In a holding brake, springs push this piece against a friction disc, and an electromagnet pulls it 0.2 mm back to let the shaft turn.

The magnet's pole face is the datum. Its coil groove lies between 77 and 101 mm diameter, and the poles reach from 54 to 127 mm. To pull with 2,800 N it sends about 3.2 mWb through this piece, from the inner pole to the outer.

- Springs: six, 10.5 mm across, at radius 57 mm, 1,530 N together.
- Disc: lining from 85 to 103 mm diameter.
- Three fixed posts, 10 mm across, at radius 57.5 mm, 120 degrees apart: they guide the piece and take up to 29 Nm from it.
- A bearing 52 mm across must pass through the middle.
- Cables pass outside 131 mm diameter.

Up to 130 °C, with lining dust. 3,000 a year.

The flux sets the thickness. Above the coil groove's inner edge it crosses π × 77 × 7.6 = 1,840 mm², and 3.2 mWb makes 1.7 T there. That is near saturation for C45, so a thinner plate would lose pull. At 7.6 mm it also spreads the force of the springs onto the lining.

The outside is 127 mm and the bore 54 mm, the same as the poles. The bearing passes with 1 mm a side.

For the posts I cut open notches 10.4 mm wide. They give 0.2 mm of play a side and leave the plate free to settle on the disc. Each flank takes 29 / 0.0575 / 3 = 168 N. The notches' outer corners are rounded to 1 mm.

The outline is flat, so it is laser cut. Both faces are then ground, because any bow would eat into a gap of only 0.2 mm.

The part in build123d (millimetres):

```python
"""Armature."""

from math import cos, hypot, radians, sin
from build123d import *

BRAKE_D = 127
BRAKE_BORE = 54
BRAKE_SCREW_R = 57.5
ARMATURE_T = 7.6
SLEEVE_D = 10
SLEEVE_PLAY = 0.4


def polar(r, angle):
    return r * cos(radians(angle)), r * sin(radians(angle))


def corners_on(sketch, radius):
    return [v for v in sketch.vertices() if abs(hypot(v.X, v.Y) - radius) < 0.01]


BRAKE_SCREWS = [polar(BRAKE_SCREW_R, 120 * k) for k in range(3)]

notch = SLEEVE_D + SLEEVE_PLAY
with BuildPart() as armature:
    with BuildSketch() as outline:
        Circle(BRAKE_D / 2)
        with PolarLocations(BRAKE_SCREW_R + notch / 2, len(BRAKE_SCREWS)):
            SlotCenterToCenter(notch, notch, mode=Mode.SUBTRACT)
        fillet(corners_on(outline, BRAKE_D / 2), 1)
        Circle(BRAKE_BORE / 2, mode=Mode.SUBTRACT)
    extrude(amount=ARMATURE_T)

result = armature.part
```
